Inside a plasma chamber, a live RF rod comes out of the earthed rear wall. An insulator is needed round it that also passes the rod's clamping force to the wall.

- Take the wall's inner face as datum. The rod, 8 mm in diameter, stands square to it in the middle of a 16 mm hole.
- A soft plastic sleeve, 15.8 mm in diameter, fills the hole and stands 2.5 mm proud of the datum. It must carry none of the force, and the plasma must not reach it.
- A steel washer, 24 mm in diameter, bears on this part 10 mm from the datum with 800 N. It is live.
- The nearest side wall is 47.5 mm from the rod's axis.
- The rod carries up to 30 A at 13.56 MHz.
- Surroundings: oxygen and CF4 plasma below atmospheric pressure, up to 170 °C.
- One per machine, 40 machines a year.

This insulator stands in the plasma at up to 170 °C and is pressed all the time. A plastic would creep. Machinable ceramic does not, and it can be turned with ordinary tools, without firing.

It is a plain cap, 26 mm in diameter and 10 mm high, with an 8.2 mm bore for the rod. The live washer is 24 mm wide, so its edge stays on the ceramic, 10 mm from the earthed wall.

A socket 16 mm in diameter and 3 mm deep laps over the sleeve. The sleeve stands 2.5 mm into it, which covers its end and leaves no straight gap along the wall from the plasma to the rod. The remaining 0.5 mm keeps the force off the sleeve.

All 800 N therefore goes through the ring round the socket. Inside its 0.5 mm chamfer that ring measures 25 mm by 16 mm, or 290 mm², so it carries 800/290 = 2.8 MPa in compression. The 7 mm floor above the socket sees 800/(π × 16 × 7) = 2.3 MPa in shear.

CAD program (CadQuery, mm):

```python
"""Inner feedthrough bush."""

import cadquery as cq

FEED_HOLE = 16
FEED_ROD = 8
FEED_IN_D = 26
FEED_IN_H = 10
FEED_LAP = 3
FEED_BORE = FEED_ROD + 0.2


def make_inner_feedthrough_bush():
    return (  # its socket laps over the plastic sleeve
        cq.Workplane("XY")
        .circle(FEED_IN_D / 2)
        .extrude(FEED_IN_H)
        .faces("<Z or >Z")
        .edges()
        .chamfer(0.5)
        .cut(cq.Workplane("XY").circle(FEED_HOLE / 2).extrude(FEED_LAP))
        .cut(cq.Workplane("XY").circle(FEED_BORE / 2).extrude(FEED_IN_H))
    )


result = make_inner_feedthrough_bush()
```
